We lift a plastering carriage on two steel ropes, each wound on its own drum at the end of a common shaft. Design the drum; 600 a year.

The shaft is 25 mm, with an 8 × 7 × 28 key whose top stands 15.5 mm from the axis. The rope is 5 mm and must be taken up over 4.5 m of travel. It ends in a swaged stop, 10.8 in diameter and 17 long. If the other rope goes slack, this one pulls 3.5 kN.

The drum sits between a side plate and a mast face, 38.5 mm apart, and touches neither. The shaft ends 3 mm short of the mast. A guide roller, 56 in diameter, turns 97.6 mm from the shaft's axis and overlaps the drum's outer 3.4 mm of width. The drum must be removable from the mast side. Grit and damp are normal.

Width is scarce, so the rope goes on in layers. The drum is 34 mm wide with 3.5 mm cheeks, which leaves 27 mm for five turns. Two turns must never leave the core, for their grip keeps most of the pull off the stop and its screw. With them the drum must hold 4.5 + 2 × π × 0.085 = 5.03 m. On an 80 mm core, three layers hold π × 5 × (85 + 95 + 105) = 4.48 m, too little, so there are four, which hold 6.28 m.

The top layer is 120 mm across. The 138 mm rim stands 9 mm above it and clears the roller by 0.6 mm.

The key decides the material. 3,500 N × 57.5 mm = 201 N m, and on 20 × 3 mm of key side that is 268 MPa. Mild steel would yield; C45 carries it.

The drum is turned from bar. An M8 set screw presses on the key and ends below the core, under the rope. The rope's stop drops into an 11 mm hole beside the inner cheek, held by an M6 screw from the outer face.

CAD program (build123d, mm):

```python
"""Drum."""

from functools import cache
from build123d import *

DRUM_WIDE = 34
DRUM_CORE = 80
DRUM_FLANGE = 138
DRUM_CHEEK = 3.5
ROPE_START = 9.5
ROPE_SCREW = 29
SHAFT_D = 25
KEY_WIDE = 8
KEYWAY_TOP = 15.8
CUT = Mode.SUBTRACT
SIDE = Plane.YZ
FRONT = Plane.XZ


def outline(points, plane=Plane.XY):
    """A sketch through corners (u, v), rounded where one is (u, v, radius)."""
    with BuildSketch(plane, mode=Mode.PRIVATE) as sketch:
        Polygon(*[p[:2] for p in points], align=None)
        for u, v, radius in (p for p in points if len(p) == 3):
            fillet(sketch.vertices().sort_by_distance((u, v, 0))[0], radius)
    return sketch.sketch


def oblong(u, v, radius=0):
    return [(a, b, radius)[:3 if radius else 2] for a, b in ((u[0], v[0]), (u[1], v[0]), (u[1], v[1]), (u[0], v[1]))]


def about(size, middle=0):
    return middle - size / 2, middle + size / 2


def square_to(axis, at):
    """The plane square to an axis, in the two other coordinates, and that axis."""
    return {"x": (SIDE.offset(at), (1, 0, 0)), "y": (FRONT.offset(-at), (0, 1, 0)), "z": (Plane.XY.offset(at), (0, 0, 1))}[axis]


def prism(points, axis, span, mode=Mode.ADD):
    plane, way = square_to(axis, min(span))
    extrude(outline(points, plane), abs(span[1] - span[0]), dir=way, mode=mode)


def block(x, y, z, mode=Mode.ADD):
    prism(oblong(x, y), "z", z, mode)


def rounds(d, axis, span, points=((0, 0),), mode=Mode.ADD):
    plane, way = square_to(axis, min(span))
    with BuildSketch(plane, mode=Mode.PRIVATE) as sketch:
        with Locations(*points):
            Circle(d / 2)
    extrude(sketch.sketch, abs(span[1] - span[0]), dir=way, mode=mode)


def holes(d, axis, span, points=((0, 0),)):
    rounds(d, axis, span, points, CUT)


def turned(profile, mode=Mode.ADD):
    """Revolves (radius, z) about Z."""
    revolve(outline(profile, FRONT), Axis.Z, mode=mode)


@cache
def make_drum():
    with BuildPart() as part:
        bore, core, rim, far = SHAFT_D / 2, DRUM_CORE / 2, DRUM_FLANGE / 2, DRUM_WIDE - DRUM_CHEEK
        turned([(bore + 0.5, 0), (rim, 0), (rim, DRUM_CHEEK), (core, DRUM_CHEEK), (core, far), (rim, far), (rim, DRUM_WIDE), (bore + 0.5, DRUM_WIDE), (bore, DRUM_WIDE - 0.5), (bore, 0.5)])
        block((0, KEYWAY_TOP), about(KEY_WIDE), (0, DRUM_WIDE), CUT)
        holes(8, "x", (0, core), [(0, DRUM_WIDE / 2)])
        holes(11, "y", (core - 20, core), [(0, ROPE_START)])  # takes the rope's swaged stop, beside a cheek
        holes(6, "z", (ROPE_START, DRUM_WIDE), [(0, ROPE_SCREW)])
    return part.part


result = make_drum()
```
